This cover closes the gear end of a waterproof micro servo with a 23 × 12 mm outline and 1 mm corner radii; heights run forward from its joint face, and x from the outline's centre. A lip (round ends of 5.35 mm radius centred at x ±5.5) enters it and carries a 1 mm plate of 5.36 mm end radius with 0.3 mm edge chamfers, which the cover must clamp at height 2.625; the joint then stays 0.35 mm open and squeezes a 0.5 mm O-ring round the lip, while four M1.4 screws reach 2.6 mm in at x ±10.25, y ±4.75. On the output axis at x 5.6 it holds a bush of 6.38 mm diameter from 6.955 to 8.275 under 320 N, then a 0.5 mm O-ring on a 4.94 mm shaft; at x -0.25 it supports a 1.2 mm pin that ends at 8.825 under 240 N, with a shim at 7.125, and a 9.3 mm gear turns behind the bush; outside is muddy water; 1,500 yearly.

Bush, pin and plate must agree in position, so I mill all their seats in one set-up, from 6061-T6 bar, and anodise the cover. A casting tool would not pay at 1,500 a year.

A rebate of 5.38 mm end radius, 2.625 mm deep, takes lip and plate. The gear room beyond it has 4.9 mm radius, and the 0.48 mm step between them clamps the plate's rim, which it touches on 0.16 mm inside the plate's chamfer. The rebate leaves walls of 0.62 mm.

The bush seat is 6.4 mm across, followed by a 5.78 mm seal groove and a 5.2 mm shaft hole. The pin's hole has a 0.35 mm mouth, so that the cover finds the pin blind. The pin bears on about 1.25 mm of it: 240 / (1.2 × 1.25) = 160 MPa, under the yield of about 275.

A pad 0.8 mm high gives depth for the pin's hole and the seal, which both reach above the surrounding face. Scallops, dimples and a bevel shape the front. The M1.4 threads are 3.3 mm deep.

The part in build123d (millimetres):

```python
"""Front cover."""

import math
from collections import namedtuple
from build123d import *

WIDTH, THICK, LENGTH = 23, 12, 27.5
CORNER_R = 1
FRONT_SEAM = 18
SEAM_GAP = 0.35
FRONT_FACE = FRONT_SEAM + SEAM_GAP / 2
ROOM_X = (WIDTH - THICK) / 2  # centres of the round ends of rooms, lips and seals
FRONT_ROOM_R = 4.9
LIP_R = 5.35
LIP_PLAY = 0.03
REBATE_R = LIP_R + LIP_PLAY
LEAD_IN = 0.1
CHAMFER = 0.15
PAD_L, PAD_W, PAD_H, PAD_FILLET = 21.3, 8.8, 0.8, 0.8
FRONT_CHAMFER, FRONT_CHAMFER_ANGLE = 0.8, 30
SCALLOP_X, SCALLOP_PITCH, SCALLOP_Y = -3.95, 4.3, 4.85
SCALLOP_D, SCALLOP_DEPTH, SCALLOP_SLOPE, SCALLOP_RUN = 3.175, 0.75, 25, 2.5  # 1/8 in ball mill
SCALLOP_XS = [SCALLOP_X + k * SCALLOP_PITCH for k in (-1, 0, 1)]
BEVEL_R, BEVEL_DEPTH, BEVEL_SLOPE = 4.1, 0.7, 30
BEVEL_FOOT_R = BEVEL_R + BEVEL_DEPTH / math.tan(math.radians(BEVEL_SLOPE))
DIMPLE_D, DIMPLE_RING_R, DIMPLE_COUNT = 1.587, 3.8, 8  # 1/16 in ball mill
DIMPLE_DEPTH, DEEP_DIMPLE_DEPTH, DEEP_DIMPLES = 0.12, 0.45, (2, 7)
SCREW_D = 1.4
SCREW_PITCH = 0.3
SCREW_INSET = 1.25
SCREW_X, SCREW_Y = WIDTH / 2 - SCREW_INSET, THICK / 2 - SCREW_INSET
SCREW_THREAD_DEPTH = 3.3
SCREW_DRILL_DEPTH = 4.2
Stage = namedtuple("Stage", "pinion wheel angle shift relief face")
MODULE = 0.3
FIRST = Stage(pinion=6, wheel=29, angle=20, shift=0.65, relief=0.15, face=0.6)
SECOND = Stage(pinion=8, wheel=31, angle=25, shift=0.5, relief=0.1, face=0.7)
THIRD = Stage(pinion=8, wheel=31, angle=25, shift=0.5, relief=0.1, face=1.5)
LAST = Stage(pinion=9, wheel=30, angle=25, shift=0.5, relief=0.1, face=4.2)
OUTPUT_X = 5.6
PIN_X = OUTPUT_X - MODULE * (LAST.pinion + LAST.wheel) / 2
DECK, PLATE_T = 16, 1
WHEEL_GAP, PLATE_GAP, END_FLOAT = 0.3, 0.2, 0.03  # overlapping wheels stay 0.18 apart at the ends of their float
THRUST_H = 0.07
SHIM_T = 0.1
LOWER_LEVEL = DECK + SHIM_T + END_FLOAT + THRUST_H
CENTRE_LEVEL = LOWER_LEVEL + FIRST.face + WHEEL_GAP
UPPER_LEVEL = CENTRE_LEVEL + SECOND.face + WHEEL_GAP
PLATE_LEVEL = UPPER_LEVEL + THIRD.face + PLATE_GAP
OUTPUT_LEVEL = PLATE_LEVEL + PLATE_T + END_FLOAT + THRUST_H
CEILING = OUTPUT_LEVEL + LAST.face + THRUST_H + END_FLOAT + SHIM_T
SLIP = 0.02
PIN_D, PIN_L, PIN_SEAT, PIN_MOUTH = 1.2, 11.8, 0.8, 0.35  # pressed into the deck; the cover finds it 0.45 off its place
PIN_HOLE_D = PIN_D + SLIP
PIN_HOLE_LEVEL = DECK - PIN_SEAT + PIN_L + 0.05
SHAFT_HOLE_D, SHAFT_LIP = 5.2, 0.4
SHAFT_SEAL_D = 5.78
SHAFT_SEAL_W = 0.65
BUSH_D = 6.4
SEAL_LEVEL = LENGTH - SHAFT_LIP - SHAFT_SEAL_W
UP = (Align.CENTER, Align.CENTER, Align.MIN)
DOWN = (Align.CENTER, Align.CENTER, Align.MAX)
OVER = (180, 0, 0)
SCREWS = [(sx * SCREW_X, sy * SCREW_Y) for sx, sy in ((1, 1), (-1, 1), (-1, -1), (1, -1))]


def polar(r, degrees, x=0):
    return x + r * math.cos(math.radians(degrees)), r * math.sin(math.radians(degrees))


DIMPLES = [(*polar(DIMPLE_RING_R, 360 * k / DIMPLE_COUNT, OUTPUT_X), DEEP_DIMPLE_DEPTH if k in DEEP_DIMPLES else DIMPLE_DEPTH) for k in range(DIMPLE_COUNT)]


def case_outline():
    with BuildSketch() as s:
        RectangleRounded(WIDTH, THICK, CORNER_R)
    return s.sketch


def racetrack(r):
    with BuildSketch() as s:
        SlotCenterToCenter(2 * ROOM_X, 2 * r)
    return s.sketch


def pad_outline():
    """The raised pad of the front cover, with the band that the scallops part into ribs."""
    with BuildSketch() as s:
        SlotOverall(PAD_L, PAD_W)
        with Locations((SCALLOP_X, 0)):
            Rectangle(2 * (SCALLOP_PITCH - PAD_FILLET), THICK)
        fillet([v for v in s.vertices() if abs(v.Y) < THICK / 2 - 1 and abs(abs(v.X - SCALLOP_X) - SCALLOP_PITCH + PAD_FILLET) < 1e-6], PAD_FILLET)
    return s.sketch


def turned(points):
    """A section through Z, from (radius, height) corners; a third number rounds that corner."""
    with BuildSketch(Plane.XZ) as s:
        Polygon(*[p[:2] for p in points], align=None)
        for r, z, size in (p for p in points if len(p) > 2):
            fillet(s.vertices().sort_by_distance((r, z, 0))[0], size)
    return s.sketch


def drill_point(d):
    return d / 2 / math.tan(math.radians(59))


def tapped_hole(d, pitch, thread, drilled):
    """A blind thread that goes down from the origin, with the drilled hole under it."""
    core = (d - pitch) / 2
    with BuildPart() as p:
        revolve(turned([(0, 0), (0, -drilled - drill_point(2 * core)), (core, -drilled), (core, -thread), (d / 2, -thread), (d / 2, 0)]), Axis.Z)
    return p.part


def mouth(d, size):
    """The 45 degree lead-in of a bore that goes down from the origin."""
    with BuildPart() as p:
        Cone(d / 2 - LEAD_IN, d / 2 + size, size + LEAD_IN, align=DOWN)
    return p.part


top = LENGTH - FRONT_FACE
with BuildPart() as scallop:
    revolve(turned([(0, -SCALLOP_RUN), (SCALLOP_D / 2, -SCALLOP_RUN), (SCALLOP_D / 2, 0), (0, 0)]), Axis.Z)
    Sphere(SCALLOP_D / 2, arc_size1=0, align=UP)
with BuildPart() as p:
    extrude(case_outline(), top)
    chamfer(p.edges().group_by(Axis.Z)[-1], FRONT_CHAMFER, FRONT_CHAMFER / math.tan(math.radians(FRONT_CHAMFER_ANGLE)), reference=p.faces().sort_by(Axis.Z)[-1])
    # raised pad, its bevelled end, scallops and dimples
    with BuildSketch(Plane.XY.offset(top)):
        Rectangle(WIDTH + 2, THICK + 2)
        add(pad_outline(), mode=Mode.SUBTRACT)
    extrude(amount=-PAD_H, mode=Mode.SUBTRACT)
    with BuildSketch(Plane.YZ.offset(OUTPUT_X)):
        Polygon((BEVEL_FOOT_R, top - BEVEL_DEPTH), (2 * BEVEL_FOOT_R - BEVEL_R, top), (BEVEL_R, top), align=None)
    revolve(axis=Axis((OUTPUT_X, 0, 0), (0, 0, -1)), revolution_arc=180, mode=Mode.SUBTRACT)
    with Locations(*[(OUTPUT_X, side * BEVEL_FOOT_R, top) for side in (1, -1)]):
        Cone(0, BEVEL_FOOT_R - BEVEL_R, BEVEL_DEPTH, align=DOWN, mode=Mode.SUBTRACT)
    with Locations(*[Location((x, side * SCALLOP_Y, top + SCALLOP_D / 2 - SCALLOP_DEPTH), (side * (90 - SCALLOP_SLOPE), 0, 90)) for x in SCALLOP_XS for side in (1, -1)]):
        add(scallop.part, mode=Mode.SUBTRACT)
    with Locations(*[(x, y, top + DIMPLE_D / 2 - depth) for x, y, depth in DIMPLES]):
        Sphere(DIMPLE_D / 2, rotation=(90, 0, 0), mode=Mode.SUBTRACT)
    # rebate for the bearing plate and the lip that clamps it, and gear room
    extrude(racetrack(REBATE_R), PLATE_LEVEL + PLATE_T - FRONT_FACE, mode=Mode.SUBTRACT)
    chamfer(p.faces().sort_by(Axis.Z)[0].inner_wires()[0].edges(), CHAMFER)
    extrude(racetrack(FRONT_ROOM_R), CEILING - FRONT_FACE, mode=Mode.SUBTRACT)
    # seat of the bush, seal groove and shaft hole
    with Locations((OUTPUT_X, 0)):
        Cylinder(BUSH_D / 2, SEAL_LEVEL - FRONT_FACE, align=UP, mode=Mode.SUBTRACT)
        Cylinder(SHAFT_SEAL_D / 2, top - SHAFT_LIP, align=UP, mode=Mode.SUBTRACT)
        Cylinder(SHAFT_HOLE_D / 2, top, align=UP, mode=Mode.SUBTRACT)
    with Locations((PIN_X, 0)):
        Cylinder(PIN_HOLE_D / 2, PIN_HOLE_LEVEL - FRONT_FACE, align=UP, mode=Mode.SUBTRACT)
    for x, d, size in ((OUTPUT_X, BUSH_D, LEAD_IN), (PIN_X, PIN_HOLE_D, PIN_MOUTH)):
        with Locations(Location((x, 0, CEILING - FRONT_FACE), OVER)):
            add(mouth(d, size), mode=Mode.SUBTRACT)
    with Locations(*[Location((x, y, 0), OVER) for x, y in SCREWS]):
        add(tapped_hole(SCREW_D, SCREW_PITCH, SCREW_THREAD_DEPTH, SCREW_DRILL_DEPTH), mode=Mode.SUBTRACT)
        add(mouth(SCREW_D, LEAD_IN), mode=Mode.SUBTRACT)

result = p.part
```
